A robot's forearm has a motor in an open tube. Two identical half covers enclose it. Datum: the forearm's axis and the elbow's end face.

- Inside: the tube is 63 mm across beside the ribs. The largest round part is 78 mm across and begins 48.5 mm from the elbow. A flat rib on each side of the tube reaches 40 mm from the axis.
- Fixing: the ribs' faces are 8.5 mm from the plane where the halves meet. Each has M3 threads 7 and 21 mm from the elbow, 36.5 mm off the axis. There is no fixing further out.
- The next cover begins 86.4 mm from the elbow, is 88 mm across, and turns ±195° against this one.
- The upper arm passes 62 mm from the axis.
- Wiped and handled; removed for service.
- 800 a year.

At 800 identical halves a year a simple mould pays, so this is ABS, 2 mm thick, from an open-and-shut tool. The half-round form stiffens the free end, which reaches about 65 mm beyond the last screw.

The outside radius is 44 mm, flush with the turning cover. Inside that leaves 42 mm, or 3 mm round the largest part of the motor. The shell is 85.1 mm long: it starts 0.5 mm from the elbow and stops 0.8 mm before the turning cover, so the two don't rub.

At each edge the two screws share one pocket with a 2 mm floor on the rib. The heads sink below the round surface, and one long pocket is easier to mould than two close ones.

Each edge also has half of a small groove, 0.3 mm high and 0.8 mm deep. Together they make a clean line that hides a slight mismatch.

The model, in FreeCAD:

```python
"""Barrel shell. x runs along the forearm's axis, with the elbow's end face at x = 58; the halves meet on z = 0."""

import math
import FreeCAD as App
import Part
from FreeCAD import Vector

SKIN, SKIN_DRAFT, NOTCH = 2, 1, 7  # mouldings: wall, draft, width of a screw's notch
GROOVE_W, GROOVE_DEPTH = 0.6, 0.8  # the shadow groove at a moulding's seam
CLEAR = {2.5: 2.9, 3: 3.4, 4: 4.5}
NOSE_X = 58
BARREL_R = 44
BARREL_X = (58.5, 143.6)
BARREL_SCREWS_X = (65, 79)
SHELL_SCREW_Z = 36.5
RIB_HALF = 8.5
FORK_X = 178


def lean(height, angle):
    return height * math.tan(math.radians(angle))


def window(x0, x1, y0, y1, z, radius=0):
    """A rectangular wire at height z, with its corners rounded if there is a radius."""
    if not radius:
        return Part.makePolygon([Vector(x0, y0, z), Vector(x1, y0, z), Vector(x1, y1, z), Vector(x0, y1, z), Vector(x0, y0, z)])
    arcs = []
    for x, y, start in (
        (x1 - radius, y0 + radius, -90),
        (x1 - radius, y1 - radius, 0),
        (x0 + radius, y1 - radius, 90),
        (x0 + radius, y0 + radius, 180),
    ):
        angles = [math.radians(start + turn) for turn in (0, 45, 90)]
        arcs.append([Vector(x + radius * math.cos(a), y + radius * math.sin(a), z) for a in angles])
    edges = []
    for arc, following in zip(arcs, arcs[1:] + arcs[:1]):
        edges.append(Part.Arc(*arc).toShape())
        edges.append(Part.LineSegment(arc[2], following[0]).toShape())
    return Part.Wire(edges)


def drafted(x0, x1, y0, y1, parting, end, angle, radius=0):
    """The window at a parting, narrowing from there to the end."""
    d = lean(abs(end - parting), angle)
    wide = window(x0, x1, y0, y1, parting, radius)
    narrow = window(x0 + d, x1 - d, y0 + d, y1 - d, end, radius - d if radius else 0)
    return Part.makeLoft([wide, narrow], True, True)


def notch(at, out, inset, floor=0, length=0):
    """A screw's recess, open toward the angle out; grown by inset, it shapes the wall round it."""
    half, low = NOTCH / 2 + inset, floor + SKIN - inset - (inset > 0 and floor == 0)
    side = half + lean(60, SKIN_DRAFT)
    body = drafted(-side, 60, -side - length / 2, side + length / 2, low + 60, low, SKIN_DRAFT, half + 0.5)
    body = body.makeFillet(0.6, [e for e in body.Edges if e.CenterOfMass.z < low + 1])
    body.Placement = App.Placement(Vector(at[0], at[1], 0), App.Rotation(Vector(0, 0, 1), out))
    return body


def moulding(form, screws, floor=0):
    """An even skin on the form, with a hole in each screw's recess."""
    holes = [Part.makeCylinder(CLEAR[3] / 2, SKIN, Vector(x, y, floor)) for x, y in screws]
    return form(0).cut(form(SKIN)).cut(holes)


def shell_form(span, screws_x, inset):
    """Half of a forearm sleeve, with a screw pocket at each edge."""
    form = Part.makeCylinder(BARREL_R - inset, span[1] - span[0] + 10)
    form.Placement = App.Placement(Vector(span[0] - 5, 0, 0), App.Rotation(Vector(0, 1, 0), 90))
    form = form.common(drafted(span[0] - 2 * inset, span[1] + 2 * inset, -60, 60, 0, 60, SKIN_DRAFT / 2 + 0.1))
    middle, length = (screws_x[0] + screws_x[-1]) / 2, screws_x[-1] - screws_x[0]
    return form.cut([notch((middle, s * SHELL_SCREW_Z), s * 90, inset, RIB_HALF, length) for s in (-1, 1)])


def barrel_shell_form(inset):
    return shell_form(BARREL_X, BARREL_SCREWS_X, inset)


BARREL_SCREWS = [(x, s * SHELL_SCREW_Z) for x in BARREL_SCREWS_X for s in (-1, 1)]


def shell_grooves():
    """Each half shell has half of the groove at both seams."""
    size = (FORK_X - NOSE_X, GROOVE_DEPTH + 1, GROOVE_W / 2)
    return [Part.makeBox(*size, Vector(NOSE_X, y, 0)) for y in (BARREL_R - GROOVE_DEPTH, -BARREL_R - 1)]


def make_barrel_shell():
    shell = moulding(barrel_shell_form, BARREL_SCREWS, RIB_HALF)
    return shell.cut(shell_grooves()).removeSplitter()


result = make_barrel_shell()
Part.show(result)
```
